This is one of the two side walls of a welded box boom that carries a 110 kg robot arm 1,500 mm from its slewing axis, with 3.5 kN·m at the root shared between the walls. Measured from that axis and from the boom's underside, the box ends at 1,640 mm, and its top and bottom plates are 300 mm apart outside, 190 mm wide at the arm's end and 260 mm at the root, changing between 840 and 725 mm; the nose slopes from 300 mm high at 1,525 mm to 165 mm at 1,640 mm, and the walls stand on the boom's foot, 100 mm lower, from 100 mm before the axis to 290 mm behind it. Fitters must reach cable clamps inside at 200 and 1,040 mm by hand, through openings closed by 165 mm covers with three M6 screws on a 144 mm circle; build rate is 30 a year.

A wall in one piece has no joint where the boom changes width, so I bend it from a single laser-cut blank of 10 mm S235. Two bends of 15 mm inside radius shift it by 35 mm over a length of 115 mm, a slope of about 17° that the press brake makes easily.

Strength is no concern. Half the root moment on this plate alone gives 1,750,000 × 150 / 2.25 × 10⁷ = 12 MPa. The 10 mm serves stiffness, and it gives the covers' M6 screws a full thread without nuts.

Near the axis the plate runs 100 mm deeper and stands directly on the boom's foot. The two 120 mm hand holes lie at the box's mid-height, where bending stress is low, at 16 and 1,027 mm from the axis. One is beside its clamp, and the other is within an arm's length of it.

CAD program (build123d, mm):

```python
"""Boom near side."""

import math
from types import SimpleNamespace as Sizes
from build123d import *

def polar(r, angle):
    return r * math.cos(math.radians(angle)), r * math.sin(math.radians(angle))


def circle_of(d, count, start=0):
    return [polar(d / 2, start + 360 * k / count) for k in range(count)]


TUBE_TOP = 2412
FLANGE_T = 19
ADAPTER_T = 24
RING_Z = TUBE_TOP + FLANGE_T + ADAPTER_T
RING = Sizes(module=5, teeth=86, width=41, race=336, bore=250, height=51, bolt_seat=28, inner_seat=19)
SEAT_Z = RING_Z + RING.height
SEAT_T = 24
FOOT_T = 15
FOOT_TOP = SEAT_Z + SEAT_T + FOOT_T
PLATE_T, PLATE_BEND = 10, 15
BOOM_Z, BOOM_H, ROOT_HALF, TIP_HALF = 2645, 300, 140, 105
NOSE_X, NOSE_H, NOSE_TOP_X, NARROW_X, WIDE_X, SIDE_END_X = -1640, 165, -1525, -840, -725, 290
PEDESTAL_X = -100
PEDESTAL_H = BOOM_Z - FOOT_TOP
HAND_HOLES = [(-16, ROOT_HALF, 30), (-1027, TIP_HALF, 0)]  # x, the boom's half width there, angle of the first screw
HAND_HOLE_D = 120
COVER_PCD = 144


def outline(points):
    """A face through corners (x, y) or (x, y, radius)."""
    edges, ends = [], []
    for before, corner, after in zip(points[-1:] + points[:-1], points, points[1:] + points[:1]):
        at = Vector(corner[:2])
        if len(corner) < 3:
            ends.append((at, at))
            continue
        u, v = (Vector(before[:2]) - at).normalized(), (Vector(after[:2]) - at).normalized()
        half, r = math.acos(u.dot(v)) / 2, corner[2]
        ends.append((at + u * (r / math.tan(half)), at + v * (r / math.tan(half))))
        edges.append(Edge.make_three_point_arc(ends[-1][0], at + (u + v).normalized() * (r / math.sin(half) - r), ends[-1][1]))
    edges += [Edge.make_line(a[1], b[0]) for a, b in zip(ends, ends[1:] + ends[:1])]
    return Face(Wire(edges))


def strip(path, t, r):
    """The section of a plate bent along a centre line, with inside radius r."""
    points = [Vector(p) for p in path]
    ways = [(b - a).normalized() for a, b in zip(points, points[1:])]
    sides = {1: [], -1: []}
    for at, u, v in zip(points, ways[:1] + ways, ways + ways[-1:]):
        mitre, turn = Vector(0, 0, 1).cross(u + v) / (1 + u.dot(v)), u.cross(v).Z
        for side, corners in sides.items():
            corner = at + mitre * (side * t / 2)
            corners.append((corner.X, corner.Y, r if turn * side > 0 else r + t)[:3 if abs(turn) > 1e-6 else 2])
    return outline(sides[-1] + sides[1][::-1])


def slab(face, z0, z1, on=Plane.XY, mode=Mode.ADD):
    """Extrudes a face between two heights above a plane."""
    extrude(on.offset(z0) * face, amount=z1 - z0, dir=on.z_dir, mode=mode)


def spun(half_section):
    return Solid.revolve(Plane.XZ * outline(half_section), 360, Axis.Z)


def turned(half_section, on=Plane.XY, spots=((0, 0),), mode=Mode.ADD):
    """Revolves a half section (r, z) about the plane's normal at each spot."""
    solid = spun(half_section)
    add([on.location * Pos(*spot) * solid for spot in spots], mode=mode)


def rod(d, z0, z1, on=Plane.XY, spots=((0, 0),), mode=Mode.ADD):
    turned([(0, z0), (d / 2, z0), (d / 2, z1), (0, z1)], on, spots, mode)


def holes(d, z0, z1, on=Plane.XY, spots=((0, 0),)):
    rod(d, z0, z1, on, spots, Mode.SUBTRACT)


def side_path(side):
    tip, root = side * (TIP_HALF - PLATE_T / 2), side * (ROOT_HALF - PLATE_T / 2)
    return [(NOSE_X, tip), (NARROW_X, tip), (WIDE_X, root), (SIDE_END_X, root)]


def boom_side(side):
    with BuildPart() as plate:
        slab(strip(side_path(side), PLATE_T, PLATE_BEND), -PEDESTAL_H, BOOM_H)
        slab(outline([(NOSE_X, 0), (PEDESTAL_X, 0), (PEDESTAL_X, -PEDESTAL_H), (SIDE_END_X, -PEDESTAL_H), (SIDE_END_X, BOOM_H),
                      (NOSE_TOP_X, BOOM_H, PLATE_BEND + PLATE_T), (NOSE_X, NOSE_H, PLATE_BEND + PLATE_T)]), -BOOM_H, BOOM_H, Plane.XZ, Mode.INTERSECT)
    return plate.part


with BuildPart() as plate:
    add(boom_side(-1))
    for x, half, angle in HAND_HOLES:
        face = Plane.XZ.shift_origin((x, 0, BOOM_H / 2))
        holes(HAND_HOLE_D, 0, half, face)
        holes(6, 0, half, face, circle_of(COVER_PCD, 3, angle))

result = plate.part
```
